- Ties the bottom front edge of a helicopter's tail fairing to a metal frame.
- Datum: x from the centre plane, y aft of the mast, z above ground.
- The frame's flat rear face is at y 612.7. Two M5 screws come through it from ahead, at x ±40, z 356, and reach about 10 past the face.
- At the keel the fairing starts at y 606. Its outer surface carries on that of the shell ahead, from z 326 at y 480 to z 332 at y 680. It rises gently to its belly edges at x ±218, z 350 and x ±188, z 352. The skin is 2.6 thick, of ASA plastic.
- Load: 100 N in any direction on a hard landing.
- The fairing stays on the shoe when the screws are undone, which happens repeatedly.
- Quantity: 10 a year.

One face must be flat and the other must follow a doubly curved skin. Printed PA12 gives both without a fixture, and it bonds to the fairing with a 0.1 mm glue line.

The shoe is 140 mm wide and 44 mm long. That is about 6,000 mm² of bond, so 100 N means less than 0.02 MPa; the width spreads the load into thin skin.

Threads cut in nylon would wear with repeated removal. Two blind holes, 6 mm across and 12 mm deep, take metal M5 inserts instead. The front 14 mm stays solid around them.

Behind that block the shoe is hollowed from the rear. A 3 mm layer remains along the skin and 4 mm at the sides and top, which saves mass behind the mast and lets the powder out.

CAD program (CadQuery, mm):

```python
"""Keel shoe. x and z are as in the brief; y = 0 is the frame's rear face, 612.7 aft of the mast."""

import math
import cadquery as cq
from cadquery import Vector


def tand(a):
    return math.tan(math.radians(a))


SKIN = [
    (-1176, 616, 114, 612, 140, 598, 139, 556, 118, 545, 542),
    (-1135, 644, 128, 638, 162, 617, 161, 551, 136, 538, 534),
    (-1046, 683, 152, 676, 195, 661, 196, 551, 170, 532, 525),
    (-900, 753, 168, 744, 238, 722, 239, 569, 210, 529, 497),
    (-750, 824, 176, 813, 268, 769, 271, 600, 231, 517, 446),
    (-620, 884, 174, 868, 287, 799, 293, 624, 242, 498, 400),
    (-450, 947, 156, 920, 305, 831, 315, 646, 250, 464, 354),
    (-250, 1001, 144, 957, 318, 859, 330, 667, 254, 422, 329),
    (0, 1034, 140, 984, 322, 871, 334, 686, 251, 378, 324),
    (250, 1029, 136, 990, 311, 861, 320, 684, 240, 358, 324),
    (480, 994, 120, 968, 280, 832, 282, 666, 218, 350, 326),
    (680, 942, 100, 921, 233, 798, 231, 642, 188, 352, 332),
    (900, 862, 78, 845, 169, 726, 169, 610, 141, 374, 356),
    (1150, 770, 58, 757, 112, 665, 113, 576, 91, 426, 414),
    (1400, 716, 46, 706, 80, 636, 81, 556, 58, 488, 479),
    (1750, 694, 38, 686, 63, 639, 64, 548, 39, 519, 512),
    (2050, 683, 34, 677, 57, 642, 58, 549, 35, 524, 518),
    (2200, 671, 30, 665, 53, 641, 54, 556, 32, 533, 528),
    (2274, 652, 25, 647, 44, 629, 45, 572, 26, 554, 550),
]
SKIN_T = 2.6  # wall of the shells
BOND = 0.1
END_L, END_IN, END_OUT = 14, 6, 6  # the blunt nose and tail: length of the rounding, how far it draws in, and ends past the table
NOSE_Y, TAIL_Y = SKIN[0][0] - END_OUT, SKIN[-1][0] + END_OUT
CREASE = (20, 14, 14, 24)  # how far the four creases on each side are rounded off, from the top down
DRAFT, RIDGE = 4.5, 1.5  # the formed shells leave their tools
SEAM_Z, SEAM_SLOPE = 712, 6.3  # the seam under the mast, and its rise aft in degrees
TAIL_START = 560


def seam_z(y):
    return SEAM_Z + y * tand(SEAM_SLOPE)


def skin_row(y):
    """The row at y, on smooth curves through the table that never overshoot it."""
    k = min(max(sum(r[0] <= y for r in SKIN) - 1, 0), len(SKIN) - 2)

    def rate(i, c):
        spans = [(SKIN[j + 1][0] - SKIN[j][0], SKIN[j + 1][c] - SKIN[j][c]) for j in (i - 1, i) if 0 <= j < len(SKIN) - 1]
        (g, p), (h, q) = [(run, rise / run) for run, rise in (spans[0], spans[-1])]
        return 3 * (g + h) / ((g + 2 * h) / p + (2 * g + h) / q) if p * q > 0 else 0

    h = SKIN[k + 1][0] - SKIN[k][0]
    t = (y - SKIN[k][0]) / h
    return [
        (1 + 2 * t) * (1 - t) ** 2 * SKIN[k][c]
        + t * (1 - t) ** 2 * h * rate(k, c)
        + t * t * (3 - 2 * t) * SKIN[k + 1][c]
        + t * t * (t - 1) * h * rate(k + 1, c)
        for c in range(1, 11)
    ]


def skin_poles(y):
    """The port half of a section, crown to keel: the ends and poles of ten arcs."""
    top, *wz, keel = skin_row(y)
    a, b, c, d = [Vector(wz[k], y, wz[k + 1]) for k in (0, 2, 4, 6)]
    aft = min(max((y - TAIL_START - 40) / 400, 0), 1)  # behind the joint the seam fades into the side
    aft = aft * aft * (3 - 2 * aft)
    level = (1 - aft) * seam_z(min(y, TAIL_START + 40)) + aft * (b.z + c.z) / 2 - (1 - aft) * max(skin_row(TAIL_START + 40)[4] - b.z, 0) * (y > TAIL_START + 40)
    lean = tand(DRAFT) * (1 - 0.7 * aft)
    s = Vector(math.log(math.exp(b.x + lean * (b.z - level)) + math.exp(c.x + lean * (level - c.z))), y, level)

    def swell(p, q, by):
        return (p + q) * 0.5 + Vector(p.z - q.z, 0, q.x - p.x) * by

    def crease(before, at, after, reach):
        ends = [at + (p - at).normalized() * (reach * math.tanh(0.7 * (p - at).Length / reach)) for p in (before, after)]
        return [ends[0], at, ends[1], after]

    crown = Vector(a.x / 2, y, top - a.x / 2 * tand(RIDGE))
    belly = Vector(0.68 * d.x, y, keel + 0.68 * d.x * tand(RIDGE))
    shoulder, upper, lower, bilge = swell(a, b, 0.04), (b + s * 3) * 0.25, (c + s * 3) * 0.25, swell(c, d, 0.025)
    return [
        Vector(0, y, top), crown,
        *crease(crown, a, shoulder, CREASE[0]),
        *crease(shoulder, b, upper, CREASE[1]),
        s, lower,
        *crease(lower, c, bilge, CREASE[2]),
        *crease(bilge, d, belly, CREASE[3]),
        Vector(0, y, keel),
    ]


def skin_section(y, wall):
    """A closed section, drawn in by the wall square to the surface."""
    poles, fore, aft = skin_poles(y), skin_poles(y - 1), skin_poles(y + 1)
    out = [Vector(p.z - q.z, 0, q.x - p.x).normalized() for p, q in zip(poles, poles[1:])]
    end, steep = [max(1 - (min(y - NOSE_Y, TAIL_Y - y) - ahead) / END_L, 0) for ahead in (0, 0.7 * wall)]
    slopes = [abs((aft[k] - fore[k] + aft[k + 1] - fore[k + 1]).dot(n)) / 4 + 3 * END_IN / END_L * steep ** 2 for k, n in enumerate(out)]
    deep = [END_IN * end ** 3 + wall * math.hypot(1, slope) for slope in slopes]
    port = [poles[0] - Vector(0, 0, deep[0])]
    port += [p - (m + n) * ((g + h) / 2 / (1 + m.dot(n))) for p, m, n, g, h in zip(poles[1:], out, out[1:], deep, deep[1:])]
    port += [poles[-1] + Vector(0, 0, deep[-1])]
    starboard = [Vector(-p.x, p.y, p.z) for p in port[::-1]]
    return cq.Wire.assembleEdges([cq.Edge.makeBezier(half[k:k + 3]) for half in (port, starboard) for k in range(0, len(half) - 1, 2)])


def stations(first, last, step):
    count = round((last - first) / step)
    return [first + (last - first) * k / count for k in range(count + 1)]


END_STATIONS = (0, 2.5, 5.5, 9, 14, 21, 31, 45, 64, 90, 126, 174)
FRAME_END, FRAME_T = 600, 6.35
REAR_FRAME_Y = FRAME_END + FRAME_T


def tail_body(wall=0):
    """The inside of the tail at a depth below the skin, in the frame of the shoe."""
    ys = stations(TAIL_START - 60, TAIL_Y - 230, 65) + [TAIL_Y - wall - d for d in END_STATIONS[::-1]]
    body = cq.Solid.makeLoft([skin_section(y - wall * (y == ys[0]), wall) for y in ys])
    return body.moved(cq.Location(Vector(0, -REAR_FRAME_Y - FRAME_T, 0)))


def block(xs, ys, zs):
    """A box between two values on each axis."""
    return (
        cq.Workplane("XY")
        .box(xs[1] - xs[0], ys[1] - ys[0], zs[1] - zs[0], centered=False)
        .translate((xs[0], ys[0], zs[0]))
    )


across, high, screws = (-70, 70), (310, 368), [(-40, 356), (40, 356)]
SHOE_L = 44
INSERT_HOLE = (6, 12)

# A hard point that is bonded into the boom and screwed to the rear frame.
pocket_y = INSERT_HOLE[1] + 2
pocket = block(
    (across[0] + 4, across[1] - 4),
    (pocket_y, pocket_y + SHOE_L),
    (high[0] + 4, high[1] - 4),
).intersect(tail_body(SKIN_T + 3.1))

inserts = cq.Workplane("XZ").pushPoints(screws).circle(INSERT_HOLE[0] / 2).extrude(-INSERT_HOLE[1])

result = (
    block(across, (0, SHOE_L), high)
    .intersect(tail_body(SKIN_T + BOND))
    .cut(pocket)
    .cut(inserts)
)
```
